Two cheeks hold an 8 g camera at a quadcopter's nose, where crashes strike first; this is the left one, its inner face (x = 0) 2.2 mm from the camera's side, with 9.5 mm from that face to the propeller's sweep. With y from the craft's centre (nose toward -y) and z from the ground, it stands on a plate at z 7 to 10 with its front edge at y -76 and under one at z 41 to 43 with its edge at y -64.4; M3 screws at x 2.6 enter 5 mm from below at y -71 and 3.5 mm from above at y -61, and a crossbar's M3 screw passes at (y -82, z 14.6). The camera tilts about (-71, 23.4), where a soft cushion's triangular key, 3 mm thick, 4.2 mm to its flats and 5.8 mm to its tips, one tip 55° above the rearward direction, must not turn; 4,000 a year.

Knocks at the nose call for metal, and 6061-T6 mills easily from plate. The cheek is 5.5 mm thick, which leaves at least 0.9 mm beside the M3 threads.

Its foot and head each hook round the front edge of a plate with 0.2 mm of play. A head-on blow therefore soon bears on the plates, not on the screws alone. Small 2.2 mm reliefs in those two corners let the plates' edges seat.

A triangular hole keys the cushion. Round it the outer face is pocketed by 2.5 mm, so the wall there matches the key's 3 mm. Only the front tip reaches past the pocket, by 0.8 mm; the wall there is 4.3 mm, and still holds the key over its full thickness. Openings above the foot and below the head save mass and let the screws' tips run out: the lower thread is 4.3 mm long and the upper 3.5 mm. Outside that pocket, the outer face is relieved by 1.2 mm along the middle band.

CAD program (CadQuery, mm):

```python
"""Cheek left. x = 0 is the inner face; y and z are the frame's."""

import math
import cadquery as cq

PLATE_T, ARM_T, TOP_T, BAY_H = 3, 6, 2, 22
Z_BOTTOM = 7
Z_ARM = Z_BOTTOM + PLATE_T
Z_MIDDLE = Z_ARM + ARM_T
Z_DECK = Z_MIDDLE + PLATE_T
Z_TOP = Z_DECK + BAY_H
Z_ROOF = Z_TOP + TOP_T
M3_CLEAR = 3.3
CUT_R = 1.1
CHEEK_FOOT, CHEEK_HEAD = (14.3, -71), (14.3, -61)
CHEEK_IN, CHEEK_T, CHEEK_RELIEF, CHEEK_POCKET = 11.7, 5.5, 1.2, 2.5
CHEEK_OUTLINE = [(-76.2, Z_ARM, 0), (-64, Z_ARM, 0.3), (-64, 14.5), (-56, 32), (-54.5, 35.5), (-54.5, Z_TOP, 0.3), (-64.6, Z_TOP, 0), (-64.6, Z_ROOF, 0.3),
                 (-69.8, Z_ROOF), (-85.5, 15.5), (-85.5, 13), (-81, Z_BOTTOM), (-76.2, Z_BOTTOM, 0.3)]
CHEEK_WINDOW = [(-77, 14.3), (-68, 14.3), (-59.3, 33), (-58, 37.5), (-68.5, 37.5), (-78.3, 20)]
CHEEK_OPENINGS = [[(-71.3, 31), (-66, 31), (-63.3, 26.5), (-59.9, 33.3), (-58.7, 37.5), (-68.2, 37.5)], [(-76.7, 14.3), (-68.3, 14.3), (-68.3, 16.6), (-76.7, 16.6)]]
CHEEK_BAND = [(-90, 19), (-77, 19), (-75, 15), (-50, 15), (-50, 34.5), (-62, 34.5), (-64, 37), (-90, 37)]  # its floor; ramps of 45 degrees lead down to it
CHEEK_NOSE, CHEEK_BEVEL = CHEEK_OUTLINE[8:12] + [(-50, Z_BOTTOM), (-50, Z_ROOF)], 0.6
CHEEK_RELIEF_D = 2.2  # room for the cutter in the plates' seats
CROSSBAR_Y = -82
CROSSBAR_Z = 14.6
PIVOT_Y = -71
PIVOT_Z = 23.4
CUSHION_R = 8.4
CUSHION_CORNER = 2.6
CUSHION_TURN = 55


def side(x):
    """The side view's plane at x: its sketches are in (y, z)."""
    return cq.Workplane("YZ", origin=(x, 0, 0))


def shape(x, points, radius=0):
    """An outline at x from its corners, each rounded by its own third number or by radius."""
    outline = side(x)
    for i, corner in enumerate(points):
        before, after = points[i - 1], points[(i + 1) % len(points)]
        p, r = cq.Vector(*corner[:2]), corner[2] if len(corner) > 2 else radius
        u, v = (cq.Vector(*before[:2]) - p).normalized(), (cq.Vector(*after[:2]) - p).normalized()
        half = u.getAngle(v) / 2
        rounded = r > 0 and half <= 1.56
        start = p + u * (r / math.tan(half)) if rounded else p
        outline = outline.lineTo(start.x, start.y) if i else outline.moveTo(start.x, start.y)
        if rounded:
            middle = p + (u + v).normalized() * (r / math.sin(half) - r)
            end = p + v * (r / math.tan(half))
            outline = outline.threePointArc((middle.x, middle.y), (end.x, end.y))
    return outline.close()


def cushion_corners():
    """The rounded triangle that keys a cushion in its cheek, about the pivot."""
    angles = [math.radians(CUSHION_TURN + 120 * k) for k in range(3)]
    return [(PIVOT_Y + CUSHION_R * math.cos(a), PIVOT_Z + CUSHION_R * math.sin(a)) for a in angles]


def cheek_corner_reliefs():
    """The cutter runs into the two corners where the plates' edges sit, so that these seat."""
    step = CHEEK_RELIEF_D / 2 * 0.6
    return [(CHEEK_OUTLINE[0][0] + step, Z_ARM - step), (CHEEK_OUTLINE[6][0] + step, Z_TOP + step)]


cheek = shape(0, CHEEK_OUTLINE, 1.5).extrude(CHEEK_T)
cheek = cheek.cut(side(0).pushPoints(cheek_corner_reliefs()).circle(CHEEK_RELIEF_D / 2).extrude(CHEEK_T))
for opening in CHEEK_OPENINGS:
    cheek = cheek.cut(shape(0, opening, CUT_R).extrude(CHEEK_T))
cheek = cheek.cut(shape(0, cushion_corners(), CUSHION_CORNER).extrude(CHEEK_T))

# bevel around the nose
rim = CHEEK_T - CHEEK_BEVEL
nose = shape(rim, CHEEK_NOSE, 1.5).extrude(CHEEK_BEVEL, taper=45)
cheek = cheek.cut(side(rim).center(-70, 25).rect(40, 40).extrude(CHEEK_BEVEL).cut(nose))

# band and window in the outer face
cheek = cheek.cut(shape(CHEEK_T - CHEEK_RELIEF, CHEEK_BAND, 2).extrude(CHEEK_RELIEF, taper=-45))
cheek = cheek.cut(shape(CHEEK_T, CHEEK_WINDOW, CUT_R).extrude(-CHEEK_POCKET))

# screw holes: the crossbar's, then down into the head and up into the foot
cheek = cheek.cut(side(0).center(CROSSBAR_Y, CROSSBAR_Z).circle(M3_CLEAR / 2).extrude(CHEEK_T))
for (x, y), z, depth in ((CHEEK_HEAD, Z_TOP, -4.5), (CHEEK_FOOT, Z_ARM, 4.5)):
    cheek = cheek.cut(cq.Workplane("XY", origin=(x - CHEEK_IN, y, z)).circle(1.5).extrude(depth))

result = cheek
```
